Job: to close the air vent of a pipette pump, and open it when a lever is pressed.

- Vent: a flat boss 5.8 mm across, with a counterbore 4.2 mm wide and 0.8 mm deep, and a 2 mm hole in its floor.
- Lever: a plastic cup, 7.6 mm at its mouth and 7.4 mm at its floor, 5.4 mm deep, with an air groove down one side. When shut, its mouth stands 1.6 mm from the boss.
- The lever presses with 7.7 N and lifts the cap by 1.9 mm.
- It must hold 3 kPa of suction inside the pump for 30 s, and the vent must be clear when lifted.
- It is held without glue, and can be replaced by hand.
- Steam at 121 °C; ethanol; splashes of sample.
- 100,000 a year.

Silicone takes the steam, and is soft enough to seal on a moulded edge. The cap is a plain button, 8 mm across, so the cup squeezes it by 0.2 to 0.3 mm a side and holds it. Both its ends are bevelled by 0.7 mm, which leads it into the cup.

It stands 1.8 mm out of the cup, 0.2 mm more than the gap, so its face presses on the boss. A cone in the middle narrows from 3.4 to 1.2 mm over 1.6 mm. At the hole's edge it would be 2.6 mm wide, so it wedges into the 2 mm hole and gives a second seal. When the lever lifts, the tip just leaves the counterbore, by about 0.1 mm, and air passes all round.

It is pressed in a mould that parts at the back bevel, so the flash stays off the sealing face.

The part in CadQuery (millimetres):

```python
"""Vent cap."""

import cadquery as cq

CAP_D = 8
CAP_PROUD = 1.8
CAP_BEVEL = 0.7
CUP_DEPTH = 5.4
TIP_BASE_D, TIP_D, TIP_H = 3.4, 1.2, 1.6  # cone that plugs the vent hole

cap = (
    cq.Workplane("XY")
    .circle(CAP_D / 2)
    .extrude(CUP_DEPTH + CAP_PROUD)
    .edges("%CIRCLE")
    .chamfer(CAP_BEVEL)
)

tip = (
    cq.Workplane("XY", origin=(0, 0, CUP_DEPTH + CAP_PROUD))
    .circle(TIP_BASE_D / 2)
    .workplane(offset=TIP_H)
    .circle(TIP_D / 2)
    .loft(ruled=True)
)

result = cap.union(tip)
```
